This is the fixed inner tube of a swivel that turns a water cannon by 90 degrees to each side. Heights count from the underside of the lower bearing. The lower bearing is 80 × 110 × 16 mm; the upper, 80 × 100 × 10 mm, starts at 85. Between them sit a spacer (16 to 43, 80.1 mm bore), a stop cam (43 to 53, 80.3 mm bore) and a worm wheel (53 to 69, 80 mm bore); cam and wheel share a 6 × 6 × 25 mm key. The water passage above has an 80.3 mm bore from 96 to 108, where a 74 × 3.5 mm O-ring must seal. The foot stands in a flange socket of 92.2 mm, 6 mm deep, with its bottom at −69.4. The waterway is 66 mm. At 12 bar the turning part lifts with 6 kN, which reaches the tube above the worm wheel, and the jet pushes sideways with 2.4 kN at 261 mm. 60 a year.

Bearings, wheel and O-ring must all run true to one axis, so I turn every seat in one chucking, from thick stainless 304 tube.

The 66 mm waterway and the 80 mm bearings leave a wall of 7 mm. The jet's moment at the lower bearing is about 2.4 × 253 = 610 N m, or 23 MPa, so that wall is ample. Below the bearing the tube grows to 92 mm, which gives a shoulder and fills the flange socket, where it is welded.

The lifting force goes from the lower bearing through spacer, cam and wheel to a circlip. Its groove has a root of 76.5 mm and bears 6 kN on about 420 mm², or 14 MPa. Between the two bearing seats the tube is 0.05 mm under 80, a slip fit for the wheel. The lower bearing and the wheel are warmed to pass the upper seat.

The O-ring groove has a root of 74.4 mm, and the end is chamfered so that the ring slips on without being cut.

The part in OpenSCAD (millimetres):

```openscad
// Pan stem.

$fn = 360;

FIT = 0.05;  // play of a slip or running fit, taken off the shaft
SNUG = 0.01;  // a k5 seat in a bearing's inner ring
SEATED = 1.6;
FLANGE_T = 18;
FLANGE_Z = 728;
PAN_Z = 806;
SWIVEL_H = 98;
RACE_D = 80;
WATERWAY = 66;
// 6916 and 6816, one on each side of the worm wheel and 82 apart
LOWER_RACE = [RACE_D, 110, 16];
UPPER_RACE = [RACE_D, 100, 10];
RACE_Z = [5, 90];
WORM_WHEEL_W = 16;
WORM_Z = 66;
STEM_NOSE = 14;
STEM_RING_Z = 106.5;
STEM_KEY = [61, 25];

// A round piece from its half section through [diameter, z].
module section(points) {
    rotate_extrude()
        polygon([for (p = points) [p[0] / 2, p[1]]]);
}

// Points of a section for a square groove; a negative width runs toward -z.
function groove(d, root, start, width) =
    [[d, start], [root, start], [root, start + width], [d, start + width]];

// A DIN 6885 keyway with round ends in a shaft along z.
module keyseat(d, z, length, width, depth, angle = 0) {
    rotate([0, 0, angle])
        translate([d / 2 - depth, 0, z])
            rotate([0, 90, 0])
                linear_extrude(depth + 1)
                    hull()
                        for (side = [-1, 1])
                            translate([side * (length - width) / 2, 0])
                                circle(d = width);
}

RACE_CLIP = RACE_Z[0] + LOWER_RACE[2];

// The inner tube of a swivel. z = 0 lies 5 mm below the underside of the lower bearing, so heights here are 5 more than in the brief.
module stem(foot) {
    clip = WORM_Z + WORM_WHEEL_W / 2;
    upper = RACE_Z[1] + UPPER_RACE[2];
    end = SWIVEL_H + STEM_NOSE;
    nose_chamfer = 1;

    difference() {
        section(concat(
            foot,
            [
                [88, RACE_Z[0] - 2],
                [88, RACE_Z[0]],
                [RACE_D + SNUG, RACE_Z[0]],
                [RACE_D + SNUG, RACE_CLIP],
                [RACE_D - FIT, RACE_CLIP + 1]
            ],
            groove(RACE_D - FIT, 76.5, clip, 2.65),
            [
                [RACE_D - FIT, RACE_Z[1] - 1],
                [RACE_D + SNUG, RACE_Z[1]],
                [RACE_D + SNUG, upper],
                [RACE_D - FIT, upper + 1]
            ],
            groove(RACE_D - FIT, 74.4, STEM_RING_Z - 2.4, 4.8),
            [
                [RACE_D - FIT, end - nose_chamfer],
                [RACE_D - FIT - 2 * nose_chamfer, end],
                [WATERWAY, end]
            ]
        ));
        keyseat(RACE_D, STEM_KEY[0], STEM_KEY[1], 6, 3.5, 180);
    }
}

foot = FLANGE_Z + SEATED + FLANGE_T - 6 - PAN_Z;
foot_chamfer = 0.5;

stem([
    [WATERWAY, foot],
    [92 - 2 * foot_chamfer, foot],
    [92, foot + foot_chamfer],
    [92, RACE_Z[0] - 2]
]);
```
